Under a quadcopter's power board lies an aluminium sheet with an open window, 17 x 30 mm, at its centre. The board is 36 mm square, held by M3 screws on a 30.5 mm square, and its solder tails point down into a 1.5 mm gap set by spacers. Two of its pads, at X ±2.9, Y -13.5 from the centre, connect straight to the battery ahead of any fuse, and their leads leave toward -Y. The piece wanted here must stop anything conductive from touching those joints, from the metal or through the window. Walls stand 23 mm from the centre in Y. A short could start a fire. Three hundred are needed each year.

The danger is an unfused short, so the guard has to insulate and must not feed a flame: flame-retardant polycarbonate film. At 0.5 mm it resists a stalk or wire end pushed up through the window, yet adds little height under the board.

It is 36 mm wide, like the board, and 43 mm long in Y, which brings it 3.5 mm past the board's edge, where the battery leads cross above the metal. That still leaves about 1.5 mm to the walls. It has no window of its own, so it closes the one below the battery pads.

Four 3.2 mm holes go over the board's screws, and the spacers hold the film down without glue. The outline, with 2.5 mm corners, and the holes are cut flat with a steel-rule die. A laser won't do: it chars polycarbonate and leaves soot on the edges of a piece that has to insulate.

The part in build123d (millimetres):

```python
"""Board guard. Insulating film between the heat spreader and the distribution board"""

from build123d import *

M3_FIT = 3.2
STACK = 30.5  # standard flight controller pattern
BOARD = 36
BOARD_R = 2.5
GUARD = (BOARD, 43, 0.5)


def four(x, y):
    """A place and its mirror images."""
    return sorted({(sx * x, sy * y) for sx in (1, -1) for sy in (1, -1)}, reverse=True)


STACK_HOLES = four(STACK / 2, STACK / 2)

with BuildPart() as guard:
    with BuildSketch():
        RectangleRounded(*GUARD[:2], BOARD_R)
        with Locations(*STACK_HOLES):
            Circle(M3_FIT / 2, mode=Mode.SUBTRACT)
    extrude(amount=GUARD[2])

result = guard.part
```
